- Front cover of an outdoor field robot, over a laser scanner and between two corner cameras. It carries no load but its own weight, rain and twigs.
- Datum: x forward from the robot's middle, y sideways from its centre line, z up from the ground.
- Stands over a ledge at z = 335, before a wall at x = 385.
- Room: fenders 424 mm apart; bumper face at x = 588; nothing above the deck at z = 485, where the scanner begins to see.
- Scanner: upright at x = 455, body 90 mm wide up to z = 476, then a round head of 86 mm that must stand free.
- Cameras: on the wall at y = ±185, each 31 mm wide, z = 446 to 482, reaching x = 403 and looking forward. The cover must lift off past them.
- Held at two M5 nuts at x = 416, y = ±184, in brackets whose tops lie at z = 441.
- Sun, and 40 K of warming; 20 a year.

Twenty large, light covers a year suit vacuum forming: one simple tool, 3 mm ASA that stands sunlight, then a router for the edges. The sides lean 3 degrees to leave the tool, and the scanner's cup 1.5 degrees.

The front slopes from deck to ledge, and a rounded cup bulges out of it round the scanner, with about 7 mm of air beside the body. An 88 mm opening passes over the head with 1 mm to spare all round.

Both upper corners step down to z = 444, below the cameras' view. These steps are cut away up to x = 405 and in to y = 167.5, which clears each camera by 2 mm in front and on its inner side as the cover lifts. On its outer side, the cover's side wall below z = 432 stays and passes the camera with 1.4 mm.

The steps also carry the screws. Plastic grows more than the aluminium beneath: 184 mm x 40 K x 0.00007 is 0.5 mm. The 6.5 mm holes give an M5 screw 0.75 mm each way.

The part in build123d (millimetres):

```python
"""Nose."""

import functools
import math
from build123d import *

HALF = 212  # half the room between the fenders
SHELF_Z = 335
WALL_X = 385
DECK_Z = 485
SHELL = 3
COVER_BACK, COVER_TOP_X, COVER_TIP, COVER_R = WALL_X + 2.5, 410, 522, 750
COVER_HALF, COVER_EDGE, COVER_GAP = 210, 9, 0.6
DRAFT = 3  # on the formed pieces' upright walls, half of it on the nose's cup
NOTCH_Y, NOTCH_Z = 163, 444
COVER_SCREW = (416, 184)
CUP_X, CUP_R, CUP_BLEND, CUP_HOLE = 455, 54, 14, 88
CAMERA_CUT, CAMERA_CUT_R = (405, 167.5, 432), 6.5  # the ledges are open under the corner cameras, so that the nose lifts past them
COVER_SCREW_HOLE = 6.5
UP = (Align.CENTER, Align.CENTER, Align.MIN)
Z = Vector(0, 0, 1)


def both_ways(half):
    """An outline's half at +x, with its mirror image before it."""
    return [(-x, y) for x, y in half[::-1]] + half


def drill(d, points, way, depth):
    with Locations(*[Plane(Vector(p), z_dir=way) for p in points]):
        Cylinder(d / 2, depth, align=UP, mode=Mode.SUBTRACT)


def creases(part):
    """The edges of a solid at which two faces meet at an angle."""
    found = ShapeList()
    for edge in part.edges():
        normals = [face.normal_at(edge @ 0.5) for face in part.faces() if edge in face.edges()]
        if len(normals) == 2 and normals[0].get_angle(normals[1]) > 3:
            found.append(edge)
    return found


COVER_LOW, COVER_REAR = SHELF_Z - 30, WALL_X - 30  # the forming tools run on past the trim lines


def cover_slope():
    """The curved slope of the front, run on above the deck and below the ledge."""
    with BuildPart() as block:
        with BuildSketch(Plane.XZ):
            with BuildLine():
                chord = Vector(COVER_TIP - COVER_TOP_X, SHELF_Z - DECK_Z)
                middle = Vector(COVER_TOP_X, DECK_Z) + chord / 2
                centre = middle - Z.cross(chord).normalized() * math.sqrt(COVER_R**2 - chord.length**2 / 4)
                top, low = (Vector(centre.X + math.sqrt(COVER_R**2 - (z - centre.Y) ** 2), z) for z in (DECK_Z + 25, COVER_LOW))
                RadiusArc(top, low, COVER_R)
                Polyline(low, (COVER_REAR, COVER_LOW), (COVER_REAR, top.Y), top)
            make_face()
        extrude(amount=2 * HALF, both=True)
    return block.part


def cover_section():
    lean = math.tan(math.radians(DRAFT))
    return both_ways([(COVER_HALF + (SHELF_Z - COVER_LOW + 1) * lean, COVER_LOW - 1), (COVER_HALF - (NOTCH_Z - SHELF_Z) * lean, NOTCH_Z), (NOTCH_Y, NOTCH_Z), (NOTCH_Y - (DECK_Z - NOTCH_Z) * lean, DECK_Z)])


def cover_body(block):
    """The block cut off level with the deck, between drafted sides, notched at both upper corners, and rounded."""
    with BuildPart() as body:
        add(block)
        with BuildSketch(Plane.YZ):
            Polygon(*cover_section(), align=None)
        extrude(amount=2 * COVER_TIP, mode=Mode.INTERSECT)
        fillet([e for e in creases(body.part) if e.center().Z > COVER_LOW + 1 and e.center().X > COVER_REAR + 1], COVER_EDGE)
    return body.part


@functools.cache
def nose_body():
    with BuildPart() as block:
        add(cover_slope())
        with BuildSketch(Plane.XY.offset(DECK_Z + 25)):
            SlotCenterToCenter(2 * CUP_X, 2 * CUP_R)
        extrude(amount=COVER_LOW - DECK_Z - 25, taper=-DRAFT / 2)
        split(bisect_by=Plane.YZ.offset(COVER_REAR))
        fillet([e for e in creases(block.part) if abs(e.center().Y) < 2 * CUP_R and COVER_LOW + 1 < e.center().Z < DECK_Z + 24 and e.center().X > COVER_REAR + 1], CUP_BLEND)
    return cover_body(block.part)


def under(body):
    """What lies under a formed wall: the shape of its tool."""
    return offset(body, -SHELL, mode=Mode.PRIVATE)


def cover_shell(body):
    with BuildPart() as shell:
        add(body)
        add(under(body), mode=Mode.SUBTRACT)
        split(bisect_by=Plane.XY.offset(SHELF_Z + COVER_GAP))
        split(bisect_by=Plane.YZ.offset(COVER_BACK))
        drill(COVER_SCREW_HOLE, [(COVER_SCREW[0], s * COVER_SCREW[1], NOTCH_Z + 1) for s in (-1, 1)], -Z, SHELL + 2)
    return shell.part


with BuildPart() as nose:
    add(cover_shell(nose_body()))
    drill(CUP_HOLE, [(CUP_X, 0, DECK_Z + 1)], -Z, 2 * SHELL + 2)
    with BuildSketch(Plane.XY.offset(CAMERA_CUT[2])):
        with Locations(CAMERA_CUT[:2]):
            RectangleRounded(HALF, HALF, CAMERA_CUT_R, align=(Align.MAX, Align.MIN))
        mirror(about=Plane.XZ)
    extrude(amount=DECK_Z - CAMERA_CUT[2], mode=Mode.SUBTRACT)

result = nose.part
```
